Behind each solar panel of a buoy we need something springy. The panel is 112 × 136 × 5 mm and lies on a sloping plastic seat. A lip at its foot and a ring at its top stop it from moving outward, and the part must keep it pressed against both, without rattling, although the moulded seat varies. When all is fitted, 3.3 mm remains between panel and seat.

Measured up from the panel's lower edge, the seat is broken by a cable hollow from about 38 to 117 mm, some 70 mm wide at most. A potted cable end, 16 × 12 × 5 mm, stands out of the panel's back at 96 mm, on the centre line. Sea water gets in and has to run out at the bottom. Five go into each buoy, so 7,500 a year.

Closed-cell foam springs back and does not soak up the sea. I start from 5 mm sheet: squeezed to 3.3 mm it is compressed by 34%, which leaves travel both ways for a seat that varies.

The shape is a frame. Outside it measures 102 × 126 mm, 5 mm in from the panel's edges. The 8 mm border leaves a window of 86 × 110 mm, which clears the cable hollow and the potted end, so the border rests on solid seat all round. A 10 mm gap in the lower border lets the water out.

Flat foam with one outline is work for a steel-rule die. An adhesive face holds the frame to the panel while the panel is slid into place.

The model, in CadQuery:

```python
"""Panel pad. The origin is at the panel's middle, 68 mm up from its lower edge, on the pad's seat side; -Y points down to that edge."""

import cadquery as cq

PANEL_W = 112
PANEL_L = 136
PANEL_R = 5
PAD_T = 5
PAD_INSET = 5
PAD_BORDER = 13
PAD_DRAIN = 10

hollow = (
    cq.Workplane("XY")
    .rect(PANEL_W - 2 * PAD_BORDER, PANEL_L - 2 * PAD_BORDER)
    .extrude(PAD_T)
    .edges("|Z")
    .fillet(PANEL_R)
)

# drains the hollow behind the panel
drain = (
    cq.Workplane("XY")
    .center(0, -PANEL_L / 2)
    .rect(PAD_DRAIN, PANEL_L)
    .extrude(PAD_T)
)

pad = (
    cq.Workplane("XY")
    .rect(PANEL_W - 2 * PAD_INSET, PANEL_L - 2 * PAD_INSET)
    .extrude(PAD_T)
    .edges("|Z")
    .fillet(PANEL_R)
    .cut(hollow)
    .cut(drain)
)

result = pad
```
